Between a gearbox's corner casing and its planetary stage, this piece keeps the sun shaft's bearing in line with the planet carrier's. Measured from the casing's face, positive toward the output: the casing offers a 50 mm bore 16.5 deep; a 40 × 12 bearing sits from -14 to -2, pushed toward the output with 200 N against a DIN 472 circlip; the carrier's 53 mm rim turns from 4.5 to 6, and its 65 × 7 bearing sits from 6 to 13; and the ring gear, 80 mm across, meets the piece at 15 with a 64.96 mm spigot 2 long. Four M5 screws on a 73 mm circle clamp the stack, which passes 13 N m through this piece; 1,500 are needed a year.

The two bearings must share one axis, so both seats open toward the output and are bored in one chucking. I turn the piece from 6061 bar.

The 64.98 mm bore runs 9.1 mm deep and does two jobs: it holds the carrier's bearing and centres the ring gear's spigot, so the teeth follow the same axis. A 60 mm step behind it stops the outer ring, with 0.1 mm of play, and clears the turning rim by 3.5 mm all round and 0.6 mm behind. The smaller seat is 39.98 mm. Both grip their bearings, so the piece is warmed for fitting. A 2 mm lip, open to 35 mm, stops the small bearing at the back, and the circlip's groove takes its thrust.

The nose is 49.96 mm and slips into the casing. With an 80 mm outside, the 5.3 mm screw holes leave 0.85 mm of wall outside and 1.36 mm inside. That is thin, but the screws only squeeze the piece lengthwise.

CAD program (FreeCAD, mm):

```python
"""Adapter. It joins the casing to the ring gear, with the origin on the casing's face and Z toward the output; one bore centres the carrier's rear bearing and the ring gear."""

import math
import FreeCAD as App
import Part
from FreeCAD import Vector

CUBE = 85
EDGE, BREAK = 0.5, 0.3  # chamfers
BARREL_D = 80
ADAPTER_L = 15
TIE_CIRCLE = 73
TIE_COUNT = 4
TIE_START = 45
TIE_HOLE_D = 5.3
SPIGOT_H = 2
NOSE_D = 50
LIP_D = 35
LIP_T = 2
STEP_D = 60
STEP_H = 2
SLIP = 0.04
SEAT_TIGHT = 0.02
B6810 = (50, 65, 7)  # rear of the carrier, so that the planets lie between its bearings
B6203 = (17, 40, 12)
CLIP40 = (40, 42.5, 1.75, 3.9, 5.8, 2.5)
CLIP_PLAY = 0.1
BEVEL_BACK = 28
SHIM_T = 0.5
HALF = CUBE / 2
X_RING = ADAPTER_L
X_REAR = X_RING - SPIGOT_H - B6810[2]  # the rear bearing lies against the ring gear's spigot
X_SEAT = X_REAR - CLIP_PLAY
BEVEL_BEARING = BEVEL_BACK + SHIM_T  # from the casing's centre to the back of the 40 x 12 bearing
X_NOSE = BEVEL_BEARING - HALF
NOSE_L = LIP_T - X_NOSE
X_SHOULDER = X_NOSE + B6203[2]
SUN_CLIP = X_SHOULDER - CLIP_PLAY

ORIGIN = Vector(0, 0, 0)
AXIS = Vector(0, 0, 1)


def broken(corners):
    """Corners (diameter, z) of a turned outline; a third number chamfers that corner."""
    points = []
    for k, (d, z, *size) in enumerate(corners):
        if not size:
            points.append((d, z))
            continue
        for d2, z2, *_ in (corners[k - 1], corners[(k + 1) % len(corners)]):
            share = size[0] / math.hypot((d2 - d) / 2, z2 - z)
            points.append((d + (d2 - d) * share, z + (z2 - z) * share))
    return points


def section(*corners):
    """Half section of a turned piece, to be revolved about Z."""
    points = [Vector(d / 2, 0, z) for d, z in broken(corners)]
    return Part.Face(Part.makePolygon(points + points[:1]))


def band(d1, d2, z, width):
    """Half section of a groove or a plain ring."""
    return section((d1, z), (d2, z), (d2, z + width), (d1, z + width))


def clip_groove(clip, z):
    seat, groove, thickness = clip[:3]
    return band(groove, 2 * seat - groove, z, thickness + CLIP_PLAY)


seat, nose, socket, floor = B6203[1] - SEAT_TIGHT, NOSE_D - SLIP, B6810[1] - SEAT_TIGHT, X_SEAT - STEP_H
adapter = section((LIP_D, -NOSE_L), (nose, -NOSE_L, EDGE), (nose, 0), (BARREL_D, 0, BREAK), (BARREL_D, ADAPTER_L, BREAK),
                  (socket, ADAPTER_L, BREAK), (socket, X_SEAT), (STEP_D, X_SEAT), (STEP_D, floor),
                  (seat, floor, BREAK), (seat, X_NOSE), (LIP_D, X_NOSE)).revolve(ORIGIN, AXIS, 360)
adapter = adapter.cut(clip_groove(CLIP40, SUN_CLIP).revolve(ORIGIN, AXIS, 360))

tie_hole = Part.makeCylinder(TIE_HOLE_D / 2, ADAPTER_L + 2, Vector(TIE_CIRCLE / 2, 0, -1))
for k in range(TIE_COUNT):
    adapter = adapter.cut(tie_hole.rotated(ORIGIN, AXIS, TIE_START + k * 360 / TIE_COUNT))

result = adapter
Part.show(result)
```
